A robot's steering gear turns 197° between its stops, and a cable crosses from it to the fixed frame as a flat coil. I need the part that turns with the gear and holds the coil's inner end.

Datum: the gear's top face and axis. The gear's 12 mm web has six through holes of 20 mm on a 62 mm circle. In the middle stand a lock nut, 28 across and 5 high, and a bush whose rim is 7 above the face; the cable comes out of that bush. A fixed case surrounds everything: 70 mm inside diameter, lower edge 0.6 and roof 7.8 above the face. The roof has a 42 mm opening in the middle, through which the ribbons come over to the coil.

The coil is a stack of ribbons, 3.8 thick and 6 high. Its middle may not bend tighter than a radius of 18. It pulls with a few newtons. The place is dry, with some grease. We need 600 a year.

The ribbons' bend sets the drum. At 33 mm across, it puts the middle of the stack at 16.5 + 1.9 = 18.4 mm. Its 30 mm bore clears the lock nut by 1 mm all round and leaves a 1.5 mm wall. The drum ends 7 mm above the gear, level with the bush, so the ribbons cross without a step.

Under the coil lies a 1 mm floor, 68.8 across. It keeps the ribbons out of the gear's holes, clears the case by 0.6 and leaves 6.8 mm of height for ribbons 6 high.

Two pegs of 19.4 mm, cut off at the floor's edge, reach 3 mm into opposite holes. They place the hub and take the cable's pull if the adhesive lets go. I print it in PA12 powder: such thin walls come out in one piece, and 600 small parts a year need no mould.

The model, in CadQuery:

```python
"""Coil hub. z runs up along the gear's axis; the gear's top face, the datum, lies at z = 328."""

import math
import cadquery as cq

LEAD_IN = 0.5


def ring(d, count, start=0):
    return [(d / 2 * math.cos(a), d / 2 * math.sin(a)) for a in (math.radians(start + 360 * k / count) for k in range(count))]


SPINDLE_TOP = 334
GEAR_Z = 316
GEAR_TOP = 328
GEAR_WINDOW = 20
GEAR_WINDOWS = ring(62, 6)
COIL_DRUM = 33
COIL_CASE = 70
COIL_WALL = 1.5
COIL_PLAY = 0.6
COIL_FLOOR = 329


def disc(d, z0, z1):
    return cq.Workplane("XY", origin=(0, 0, z0)).circle(d / 2).extrude(z1 - z0)


pegs = (
    cq.Workplane("XY", origin=(0, 0, GEAR_TOP - 3))
    .pushPoints(GEAR_WINDOWS[::3])
    .circle((GEAR_WINDOW - COIL_PLAY) / 2)
    .extrude(3)
    .intersect(disc(COIL_CASE - 2 * COIL_PLAY, GEAR_Z, GEAR_TOP))
)

hub = (
    disc(COIL_CASE - 2 * COIL_PLAY, GEAR_TOP, COIL_FLOOR)
    .union(pegs)
    .union(disc(COIL_DRUM, COIL_FLOOR, SPINDLE_TOP + 1))
    .cut(disc(COIL_DRUM - 2 * COIL_WALL, GEAR_TOP, SPINDLE_TOP + 1))
    # lead-in at the bore's mouth
    .edges(cq.selectors.NearestToPointSelector((0, 0, GEAR_TOP)))
    .chamfer(LEAD_IN)
)

result = hub
```
